A thin gear cup drives a robot's tool flange. Between the two goes a piece with two tasks: pass on the torque, and hold the flange's bearing in place.

Datum: the flange's rear face, distances to the rear.
- The flange has a Ø10 journal behind that face, and six M5 threads on Ø19, from 0°. The journal centres the cup.
- The cup must sit at 5.5 mm. The same six screws pass through its 3 mm base.
- The bearing's inner ring, bore 40 and Ø48 outside, reaches 3 mm past the flange's rear face. It must be gripped there through a shim of about 0.5 mm, picked at assembly. The outer ring stands still and mustn't be touched.

Torque peaks at 44 N m, in both directions. The space is greased. We make 1,200 robots a year, each with one.

The torque goes through by friction, so cup, disc and flange must lie solid on one another. The disc is therefore hard against the flange, and the shim alone makes up the bearing's tolerance. With six M5 at about 9.3 kN, friction of 0.15 on a 9.5 mm radius holds 6 × 9,300 × 0.15 × 0.0095 = 80 N m, against 44. That friction needs clean, dry steel, so the faces of cup, disc and flange must be degreased before they are screwed together, and the space greased only afterwards. With grease between them friction can fall to 0.08, which holds only 42 N m, and the cup could slip.

It is turned from C45, which takes the pressure of six such screws on a small area, and both faces are ground flat and parallel so that the cup runs true.

The 5.5 mm thickness is given. The front 3.5 mm is Ø39.8 and enters the bearing's bore. The rear 2 mm is a Ø47 lip that presses the shim on the inner ring and stays inside its Ø48 edge.

The middle hole is 10.2 mm, so the journal centres the cup and not the disc. Six 5.5 mm holes leave 4 mm between them.

The part in CadQuery (millimetres):

```python
"""Clamp disc.

z runs forward along the flange's axis: the flange's rear face, the brief's datum, is at z = 85, and the cup sits at z = 79.5.
"""

import cadquery as cq

EDGE = 0.3  # chamfer of turned edges
CLEAR = {3: 3.4, 4: 4.5, 5: 5.5, 6: 6.6, 8: 9, 10: 11, 12: 13.5, 16: 18}

NOSE_X = 92
CUP_X = 79.5
TWIST_CUP_HOLES = (19, 6)  # pitch circle diameter, count
SHIMS = {"Mitre": (8, 14, 0.5), "Pinion": (15, 19, 1.5), "Twist": (10, 14, 2), "Bend": (12, 16, 1), "Pivot": (60, 66, 0.5), "Flange": (40, 47, 0.5)}
JOURNAL_X, CLAMP_LIP_X = CUP_X + 5.5, NOSE_X - 10 - SHIMS["Flange"][2]

# ground flat, and solid on the flange under the flexspline; its lip holds the inner ring through a shim
lip = (
    cq.Workplane("XY", origin=(0, 0, CUP_X))
    .circle(47 / 2)
    .extrude(CLAMP_LIP_X - CUP_X)
    .edges("%CIRCLE")
    .chamfer(EDGE)
)
journal = (
    cq.Workplane("XY", origin=(0, 0, CLAMP_LIP_X))
    .circle(39.8 / 2)
    .extrude(JOURNAL_X - CLAMP_LIP_X)
    .faces(">Z")
    .edges()
    .chamfer(EDGE)
)

pitch_circle, count = TWIST_CUP_HOLES
result = (
    lip.union(journal)
    .faces(">Z")
    .workplane(origin=(0, 0, JOURNAL_X))
    .hole(10.2)
    .faces(">Z")
    .workplane(origin=(0, 0, JOURNAL_X))
    .polarArray(pitch_circle / 2, 0, 360, count)
    .hole(CLEAR[5])
)
```
